- Needed: 600 a year, 60 in each pipeline inspection pig.
- Job: the rubbing face of a rubber sensor finger that slides along the pipe wall. The sensors under it read a magnetic field, which it must not disturb.
- Datum: the middle of the finger pad's bed. The pad is 15.6 mm wide. Fingers stand in threes: the middle one's pad is 9 mm thick; on the outer two the underside slants by 6° to the bed, and the pad is 8 mm thick in the middle, 7.2 mm at one side and 8.8 mm at the other. A lip 1 mm high stands ahead of the bed.
- At each end, from 17.85 to 19.15 mm off the middle, the bed steps down by 2.15 mm across its width. From each step a slot, 6.3 mm wide and 1.3 mm long, runs through the pad.
- The sensor board's face lies 2.2 mm below the bed, and its signal fades with distance from the wall.
- The wall presses with up to 16 N. The finger meets weld beads 2 mm high at 3.5 m/s.
- Oil or gas, with some grit.

Stainless 316 is non-magnetic, so the field passes through to the sensors. I keep the plate to 1 mm, which puts the board 3.2 mm from the wall. Bare 316 would wear quickly on steel, so the outside is hard faced.

The plate is a staple, laser cut and bent, 38 mm long and 15.2 mm wide. Both ends are rolled down with a 2 mm outside radius, so a weld bead meets a curve and no edge. A full-width skirt drops 2 mm into the pad's step and takes the drag.

Below each skirt a 6 mm leg goes through the slot. It ends in a barb 8.6 mm wide whose shoulders lie 0.15 mm under the 9 mm pad of a middle finger. Under the slanted pads of the outer fingers one shoulder hangs 0.7 mm clear and the other 1.6 mm, so a plate that has lost its bond there can lift by 0.7 mm before the first shoulder catches. The tip tapers to 4 mm, so it can be pushed through while the rubber stretches, and the shoulders then catch. The plate stays on even if a bond under it lets go.

CAD program (CadQuery, mm):

```python
"""Wear plate."""

import cadquery as cq

FINGER_R = 212
BAR_TOP_R = 170
HEAD_SHOULDER = 32
PAD_W = 15.6
PLATE_T, PLATE_LEN, PLATE_SKIRT, PLATE_PLAY = 1, 38, 2, 0.15
PLATE_LEG, PLATE_BARB, PLATE_BARB_LEN = 6, 8.6, 3  # a barbed leg at each end passes through the pad
PAD_TOP = FINGER_R - BAR_TOP_R - PLATE_T  # the wear plates lie flush behind a lip
WEAR_PLATE = (PAD_W - 0.4, PAD_TOP - HEAD_SHOULDER)  # width, and the pad that the legs grip


def mirrored(half):
    """A plan outline from its half at +y."""
    return half + [(-y, z) for y, z in reversed(half)]


def channel(length, width, top, low, t):
    """A sheet with both ends bent down, from its outside sizes."""
    base = cq.Workplane("XY", origin=(0, 0, low))
    outside = base.box(length, width, top - low, centered=(True, True, False)).edges("|Y and >Z").fillet(2 * t)
    inside = base.box(length - 2 * t, width, top - t - low, centered=(True, True, False)).edges("|Y and >Z").fillet(t)
    return outside.cut(inside)


def plate_leg(width, depth):
    """Half of a wear plate's end, as (y, z): the skirt, the leg, and the barb that catches under the pad."""
    catch = -depth - PLATE_PLAY
    return [
        (width / 2, -PLATE_SKIRT),
        (PLATE_LEG / 2, -PLATE_SKIRT),
        (PLATE_LEG / 2, catch),
        (PLATE_BARB / 2, catch),
        (PLATE_LEG / 2 - 1, catch - PLATE_BARB_LEN),
    ]


def wear_plate(width, depth):
    """A staple of non-magnetic steel with a hard face; its rolled ends leave no edge for a weld to catch."""
    leg = plate_leg(2 * width, depth)
    end = (
        cq.Workplane("YZ")
        .polyline(mirrored([(width, 2 * PLATE_T), *leg]))
        .close()
        .extrude(PLATE_LEN, both=True)
    )
    return channel(PLATE_LEN, width, PLATE_T, leg[-1][1], PLATE_T).intersect(end)


result = wear_plate(*WEAR_PLATE)
```
